- Pivot for one swinging blade on a mower's cutting disc.
- Datum: the seat on the disc, z outward, in mm.
- Disc: brass M4 thread from 1.5 to 8 below the seat, in a plastic boss.
- Blade: 0.6 thick, hole Ø6.5. It must turn freely when the screw is tight.
- Load: 17 N sideways from the blade at 2,600 rpm, with shocks when it hits stones.
- The head runs through grass and over soil, so it should stand out little.
- Wet, abrasive surroundings.
- Owners undo it with a common hand tool at each blade change.
- 90,000 a year for new machines.

A plain screw would clamp the blade, so this one has a shoulder: 6 mm across and 1.2 mm long. It seats on the disc and leaves the 0.6 mm blade another 0.6 mm of freedom. At this volume cold heading suits it, with the thread rolled. 23MnB4 heads well and is then hardened to about 30 HRC for stone strikes. Zinc plating protects it between blade changes.

The head is 10 mm across, so it overlaps the blade's hole by 1.75 mm all round. It ends 3.8 mm from the seat, with a bevelled edge that slides through grass. A 3 mm hexagon socket, 2 mm deep, takes a common key.

The thread reaches 6 mm down and engages about 4.5 mm of brass. A 3.55 mm neck under the shoulder clears the thread's run-out, so the shoulder seats fully. The steady 17 N, at most 2.4 mm above the first engaged thread, bends its 3.1 mm core with 17 × 2.4 / 3.0 = 14 MPa; the hardening is for the shocks.

CAD program (CadQuery, mm):

```python
"""Blade screw. Its shoulder seats at z = 0; M4 below."""

import math

import cadquery as cq

SHOULDER_D, SHOULDER_L, BLADE_SCREW_L, BLADE_SCREW_NECK, BLADE_SCREW_SOCKET = 6, 1.2, 6, (3.55, 0.7), (3, 2)
BLADE_SCREW_SECTION = [(SHOULDER_D / 2, 0), (SHOULDER_D / 2, SHOULDER_L), (5, SHOULDER_L), (5, 2.8), (3.8, 3.8), (0, 3.8)]  # shoulder and head

(neck, run_out), (flats, deep) = BLADE_SCREW_NECK, BLADE_SCREW_SOCKET
socket = (
    cq.Workplane("XY")
    .workplane(offset=BLADE_SCREW_SECTION[-1][1])
    .polygon(6, flats / math.cos(math.pi / 6))
    .extrude(-deep)
)
screw = (
    cq.Workplane("XZ")
    .polyline([(0, -BLADE_SCREW_L), (1.6, -BLADE_SCREW_L), (2, 0.4 - BLADE_SCREW_L), (2, -run_out), (neck / 2, -run_out), (neck / 2, 0), *BLADE_SCREW_SECTION])
    .close()
    .revolve(360, (0, 0, 0), (0, 1, 0))
    .cut(socket)
)

result = screw
```
